The front of a machine table has a recess where the operator stands. The raw edge of its lacquered wooden board needs covering, as people lean on it and cloth slides over it.

- The board is 25 mm thick. The cover must be flush with its top.
- Seen from above, the edge runs straight along the front from 605 to 506 mm either side of the middle. It then slants in to a straight bottom, 200 mm deep, that ends 381 mm either side.
- These are the corners before rounding. The edge's radius is 98 mm at the front corners and 52 mm at the inner ones.
- Neighbouring edge covers, 2 mm thick and 28 mm high, meet it at 605 mm.
- No sharp joints within the recess.
- 60 a year, with no moulds.

One strip about 1.4 m long covers the whole recess, so the only joints are at its ends, on the straight front. It is ABS, 2 mm thick to meet its neighbours flush, and glued to the board.

Bent cold round the inner corners, the strip's skin would stretch by 1/51, about 2 %, and the spring-back would keep pulling at the glue. I have it cut flat by laser and bent hot over a form that has the board's own radii, 52 and 98 mm. It then lies on the edge without force, and a simple form does instead of a mould.

The strip is 28 mm high. With its top flush, it covers the 25 mm edge and stands 3 mm below the board.

CAD program (CadQuery, mm):

```python
"""Recess band. The table's covered front lies at y = -580, and the recess runs in toward +y. z = 0 is the strip's mid-height, so the board's top is at z = 14."""

import math
import cadquery as cq

TABLE_FRONT = -580
SEAM = 605
RECESS_Y, RECESS_IN, RECESS_OUT, RECESS_RADII = -380, 380, 505, (50, 100)
BAND, BAND_HIGH = 2, 28

LEAN = math.atan2(RECESS_Y - TABLE_FRONT, RECESS_OUT - RECESS_IN)


def recess(inset):
    """The ends of the two bends in one face of the band, from the seam inward."""
    half = math.tan(LEAN / 2)
    shift = BAND * 0.55 - (BAND - inset) * half
    x_in, y_in = RECESS_IN + shift, RECESS_Y + inset
    x_out, y_out = RECESS_OUT + shift, TABLE_FRONT + inset
    t_in, t_out = (RECESS_RADII[0] + inset) * half, (RECESS_RADII[1] - inset) * half
    return [
        (x_out + t_out, y_out),
        (x_out - t_out * math.cos(LEAN), y_out + t_out * math.sin(LEAN)),
        (x_in + t_in * math.cos(LEAN), y_in - t_in * math.sin(LEAN)),
        (x_in - t_in, y_in),
    ]


near, far = recess(BAND), recess(0)

# Half the band, from the seam to the middle and back
half_band = (
    cq.Workplane("XY", origin=(0, 0, -BAND_HIGH / 2))
    .moveTo(SEAM, TABLE_FRONT + BAND)
    .lineTo(*near[0])
    .tangentArcPoint(near[1], relative=False)
    .lineTo(*near[2])
    .tangentArcPoint(near[3], relative=False)
    .lineTo(0, RECESS_Y + BAND)
    .lineTo(0, RECESS_Y)
    .lineTo(*far[3])
    .tangentArcPoint(far[2], relative=False)
    .lineTo(*far[1])
    .tangentArcPoint(far[0], relative=False)
    .lineTo(SEAM, TABLE_FRONT)
    .close()
    .extrude(BAND_HIGH)
)

result = half_band.mirror("YZ", union=True)
```
